- Holds a robot's cable bundle still, so that moving joints don't pull on its plugs.
- Bundle: flat, up to 34.5 mm wide; its lines stack 7 to 9.5 mm high.
- Rubber pads, 36 × 20 × 5 mm, lie above and below the bundle. They should leave 6 mm between them when closed.
- Mounting face: flat, two M4 threads 62 mm apart, the bundle midway between them.
- The squeezed pads push back with about 300 N.
- No sharp edge may touch a cable.
- Inside closed housings, dry.
- Three per robot, 3,000 a year.

Two 5 mm pads and a 6 mm gap add up to 16 mm, so the clamp is a saddle 16 mm high inside. It is 40 mm wide inside, which clears the 36 mm pads.

It is a strip 16 mm wide, laser cut from 2 mm galvanised steel and bent four times, with 2 mm inside radii. The pads are 20 mm long and stand 2 mm out on each side, so the cables never meet the strip's edges.

Taken as a simple beam of 42 mm span, the roof sees 300 × 42 / 8 / 10.7 = about 150 MPa. The legs hold its ends and lower that.

Each foot has one 4.5 mm hole. The feet close flat on the mounting face, so the saddle's height sets the squeeze, not the fitter's hand.

The part in CadQuery (millimetres):

```python
"""Harness clamp."""

import cadquery as cq

CLEARANCE = {3: 3.4, 4: 4.5, 5: 5.5, 6: 6.6, 8: 9, 10: 11}

CLAMP_PITCH = 62
CLAMP_END, CLAMP_INSIDE, CLAMP_HEIGHT, CLAMP_WIDTH, CLAMP_SHEET = 36, 40, 16, 16, 2


def make_harness_clamp():
    """A saddle over the flat bundle; its feet stand on z = 0."""
    t, inside, end = CLAMP_SHEET, CLAMP_INSIDE / 2, CLAMP_END
    outside = inside + t
    part = (
        cq.Workplane("XZ")
        .polyline([
            (-end, 0), (-inside, 0), (-inside, CLAMP_HEIGHT),
            (inside, CLAMP_HEIGHT), (inside, 0), (end, 0),
            (end, t), (outside, t), (outside, CLAMP_HEIGHT + t),
            (-outside, CLAMP_HEIGHT + t), (-outside, t), (-end, t),
        ])
        .close()
        .extrude(CLAMP_WIDTH / 2, both=True)
    )

    # inner and outer radii of the bends
    part = (
        part.edges("|Y").edges("not(<Z or >Z)")
        .filter(lambda e: abs(e.Center().x) < end - t)
        .fillet(t)
    )
    part = (
        part.edges("|Y").edges("<Z or >Z")
        .filter(lambda e: abs(e.Center().x) < end - t)
        .fillet(2 * t)
    )

    holes = (
        cq.Workplane("XY")
        .pushPoints([(k * CLAMP_PITCH / 2, 0) for k in (-1, 1)])
        .circle(CLEARANCE[4] / 2)
        .extrude(t)
    )
    return part.cut(holes)


result = make_harness_clamp()
```
